Seals the rod of a pneumatic cylinder where it leaves the nose, and keeps dirt out. 20,000 a year.

Depths run inward from the end of the nose:
- Housing: 30 mm bore, 12 mm deep, open at the end, with a mouth of 32.8 mm that narrows over 2.4 mm. A groove 32.2 mm across runs from 3.4 to 5.4 mm, then slopes back to the bore over 2 mm.
- Rod: ground steel, 19.95 mm, at up to 1 m/s. It is fitted from inside, after the seal. Its leading end has a neck of 18.8 mm, then a cone up to full size.
- Pressure from inside: up to 12 bar.
- Greased once; -20 to +80 °C.
- No cover or retaining ring may be added.

The housing is open, so the seal must hold itself in. At 12 bar the air pushes it outward with 1.2 x 393 mm² = 471 N. A barb of 32 mm catches in the groove and bears on its outer edge with about 97 mm², or 4.8 MPa. A soft seal could roll out under that, so I mould it in polyurethane of 94 Shore A.

Toward the pressure it is a U, with lips 3.7 mm long that the air spreads. The inner edge is 19.2 mm when free, so it grips the rod yet lets the 18.8 mm neck through before the cone opens it. The outer lip is 30.6 mm and seals on the housing.

A wiper 0.8 mm thick starts 1 mm inside the nose. Its free edge is 18.6 mm, tighter than the seal, so that it stays on the rod when pressure tilts the body. The room behind it holds grease.

Parting line and gate lie at the barb, away from every sealing edge.

CAD program (CadQuery, mm):

```python
"""Rod seal. A U-ring with a wiper, pushed lips first into the nose until its barb snaps into the groove; z = 0 is the end of the nose."""

import cadquery as cq

GLAND_D = 30  # open housing of a 20 x 30 snap-in rod seal
GLAND_L = 12
CATCH_AT = 3.4
CATCH_W = 2
CATCH_RAMP = 2  # leads the outer lip past the groove
ROD_D = 20
LIP_T = 1.2
LIP_PRELOAD = 0.4  # lips are drawn free, so far into the face that they seal on
SEATED_PRELOAD = 0.3  # of the lips that don't slide
LIP_BEVEL = (0.3, 0.5)  # across and along, from the sealing edge to the tip
HEEL_GAP = 0.3
ROD_HEEL_GAP = 0.2
ROD_LIP_L = 3.7
ROD_BARB_D = 32
WIPER_T = 0.8
WIPER_PRELOAD = 0.7  # keeps it on the rod while the pressure tilts the seal
WIPER_AT = 1  # inside the nose


def lip_tip(edge, high, thick, way):
    """Sealing edge, bevel and end face of a lip that ends at the height high; way is 1 if it seals outward, -1 if inward."""
    across, along = LIP_BEVEL
    return [(edge, high - along), (edge - way * across, high), (edge - way * thick, high)]


rod, gland, barb = ROD_D / 2, GLAND_D / 2, ROD_BARB_D / 2
lip, wiper, heel, middle = rod - LIP_PRELOAD, rod - WIPER_PRELOAD, rod + ROD_HEEL_GAP, (rod + gland) / 2
high, ramp = GLAND_L - HEEL_GAP, CATCH_AT + CATCH_W
root = high - ROD_LIP_L
seal = (
    cq.Workplane("XZ")
    .polyline([(wiper, WIPER_AT), (wiper + WIPER_T, WIPER_AT), (heel + 2 * WIPER_T, CATCH_AT), (barb, CATCH_AT), (barb, ramp), (gland, ramp + CATCH_RAMP),
               (gland, root), *lip_tip(gland + SEATED_PRELOAD, high, LIP_T, 1), (middle + LIP_T / 2, root), (middle - LIP_T / 2, root),
               *lip_tip(lip, high, LIP_T, -1)[::-1], (heel, root), (heel, CATCH_AT)])
    .close()
    .revolve(360, (0, 0, 0), (0, 1, 0))
)

result = seal
```
